Filled foil packs, 49 mm in diameter and up to 1 kg, roll down into a stainless catch tray, and one open end of it must be closed so that none leaves sideways. Seen from that end, with the tray's front lip as zero, its inner surface runs to 132 mm back and 6 up, then to 248 back and 111 up, where an upright back wall starts; the bends at the slope's foot and top each have a 2 mm inside radius. Operators reach in by hand all day and wipe the tray clean, and 20 machines are built a year.

A pack must not roll over the end, and hands must not meet a sharp corner. The plate stands 66 mm above the tray's front lip, 17 mm more than a pack's diameter. Towards the back its top edge climbs with the slope to 111 mm, so packs are still held on most of the slope.

Its lower edge copies the tray's inner surface, including the 2 mm radius at the slope's foot. At the slope's top, a sharp point would run 0.2 mm into the tray's other radius, which reaches 0.7 mm out from the back wall. The plate is therefore cut off square there, 1 mm short of the wall, and the weld fills the notch. So it drops into place and leaves a tight joint for welding, with no gap to collect paste.

I use 2 mm stainless 304, which welds to the tray and needs no paint. Laser cutting gives the whole outline from flat sheet, without a fold. The exposed top corners are rounded by 5 mm, and the hollow between them by 10 mm, for the operator's hands. The laser leaves the cut edges square, and its burr there can cut a hand, so the front and top edges are deburred and rounded by 0.5 mm on both faces before the plate is welded in.

The model, in CadQuery:

```python
"""Tray end. X runs back and Y up, with the tray's front lip at (190, 766); Z runs from the outer face into the tray."""

import cadquery as cq

STEP_Y = 440
SHEET = 2

TRAY_LINE = [(190, 766), (322, 772), (STEP_Y - SHEET, 877), (STEP_Y - SHEET, 955)]
POINT_CUT = 1  # the plate ends so far short of the back wall, clear of the radius at the slope's top
EDGE_R = 0.5  # on the edges that hands meet

(lip_x, lip_y), (foot_x, foot_y), (top_x, top_y) = TRAY_LINE[:3]
rear_x = top_x - POINT_CUT
rear_y = top_y - POINT_CUT * (top_y - foot_y) / (top_x - foot_x)  # on the slope

part = (
    cq.Workplane("XY")
    .polyline([TRAY_LINE[0], TRAY_LINE[1], (rear_x, rear_y), (rear_x, top_y), (357, 877), (281, 834), (190, 832)])
    .close()
    .extrude(SHEET)
)
for x, y, radius in [(foot_x, foot_y, SHEET), (357, 877, 5), (281, 834, 10), (190, 832, 5)]:
    part = part.edges(cq.selectors.NearestToPointSelector((x, y, SHEET / 2))).fillet(radius)

# The front and top edges lie above a straight line from the lip to the plate's rear; the welded ones lie below it
rise = (top_y - lip_y) / (rear_x - lip_x)
result = (
    part.faces("|Z")
    .edges()
    .filter(lambda e: e.Center().y > lip_y + rise * (e.Center().x - lip_x))
    .fillet(EDGE_R)
)
```
